The rear wall of a concrete hopper needs a lining that takes the wear and can be hosed clean. The wall is painted mild steel, and backs the lining everywhere.

Seen from the end, with its foot as datum, the wall's inner face runs through these points, as distance back and height in mm: (0, 0), (0, 70), (320, 440), (320, 940), (650, 1,520) and (650, 2,195). The lining stands on the floor plate and ends level with the top. The end walls are 1,920 mm apart, each with a 3 mm lining of its own. A flat bar, 40 mm deep and 10 mm thick, is welded along the lining's face with its top at 1,900 mm. It bears one edge of two inlet screens, each 950 mm long, which stop 4 mm short of the lining. A heap dropped on a screen loads it with 17 kN, half of it on this bar. Six tonnes of wet concrete with stones up to 20 mm slide down the lining at every filling. Twenty hoppers a year.

The wall carries the concrete's pressure, so the lining has to resist wear and rust, and to hold the screens' bar. Stainless 304, 3 mm thick, resists both without paint, which stones would soon scrape off. The bar takes 8.5 kN over 950 mm, or 9 N/mm, in the middle of its bearing, 22 mm out from the lining. That bends the sheet with about 200 N mm on each mm of its width: 6 × 200 / 3² = 130 MPa, against a yield of about 210, so 3 mm is enough for the bar too.

I make it from one sheet. Along the profile it measures about 70 + 489 + 500 + 667 + 675 = 2,400 mm, and it has no cross seam of its own to catch concrete. The screens' bar does catch some, in the 4 mm slot above it between screen and lining, which has to be hosed out from above. Four bends follow the wall: two of about 41° and two of about 30°. Their inside radius is 10 mm, over three times the thickness, which is gentle for stainless and leaves no sharp corner to clean.

The width is 1,920 − 2 × 3 = 1,914 mm, to fit between the end linings. The sheet is laser-cut, folded on the brake and welded in along its edges, so that no slurry gets behind it.

CAD program (build123d, mm):

```python
"""Rear liner."""

from math import atan2, cos, degrees, radians, sin
from build123d import *

H_SIZE = 200
RAIL_H = 94
BEAM_H = 280
BEAM_BELOW = 104
BEAM_TOP = BEAM_H - BEAM_BELOW
WHEEL_D = 250
WHEEL_SINK = 0.03  # tread and rail give so much under the load
GIRDER_TOP = 2980
TROLLEY_AXLE = GIRDER_TOP + RAIL_H + WHEEL_D / 2 - WHEEL_SINK
TROLLEY_TOP = TROLLEY_AXLE + BEAM_TOP
CELL = (260, 150, 200)
CELL_PAD_T = 20
HOPPER_Z = 1660
HOPPER_L = 1920
LINER_T = 3
BEND_R = 10
MOUTH = 650
THROAT = 320
COLLAR_Z = 1590
TAPER_Z = 1520
THROAT_Z = 940
REAR = [(MOUTH, COLLAR_Z), (MOUTH, TAPER_Z), (THROAT, THROAT_Z), (THROAT, 440), (0, 70), (0, 0)]
WEIGH_Z = TROLLEY_TOP + CELL_PAD_T + CELL[2] - HOPPER_Z
RIM_TUBE = (40, 60, 3)
RIM_Z = WEIGH_Z + H_SIZE + RIM_TUBE[1]
LINER_L = HOPPER_L - 2 * LINER_T
REAR_LINING = [*REAR[:0:-1], (MOUTH, RIM_Z)]


def polar(r, angle, centre=(0, 0)):
    return centre[0] + r * cos(radians(angle)), centre[1] + r * sin(radians(angle))


def heading(a, b):
    return degrees(atan2(b[1] - a[1], b[0] - a[0]))


def turns(path):
    """The angle at each corner of a path, positive to the left."""
    return [(heading(b, c) - heading(a, b) + 180) % 360 - 180 for a, b, c in zip(path, path[1:], path[2:])]


def beside(path, t):
    """The path t further to the left."""
    corners = [polar(t / cos(radians(turn / 2)), heading(a, b) + 90 + turn / 2, b) for a, b, turn in zip(path, path[1:], turns(path))]
    return [polar(t, heading(*path[:2]) + 90, path[0]), *corners, polar(t, heading(*path[-2:]) + 90, path[-1])]


path = REAR_LINING
t = LINER_T
width = LINER_L
r = BEND_R

far = beside(path, t)
with BuildPart() as part:
    with BuildSketch(Plane.YZ) as section:
        Polygon(*path, *far[::-1], align=None)
        for near_corner, far_corner, turn in zip(path[1:], far[1:], turns(path)):
            fillet(section.vertices().sort_by_distance((*near_corner, 0))[0], r + t * (turn > 0))
            fillet(section.vertices().sort_by_distance((*far_corner, 0))[0], r + t * (turn < 0))
    extrude(amount=width / 2, both=True)

result = part.part
```
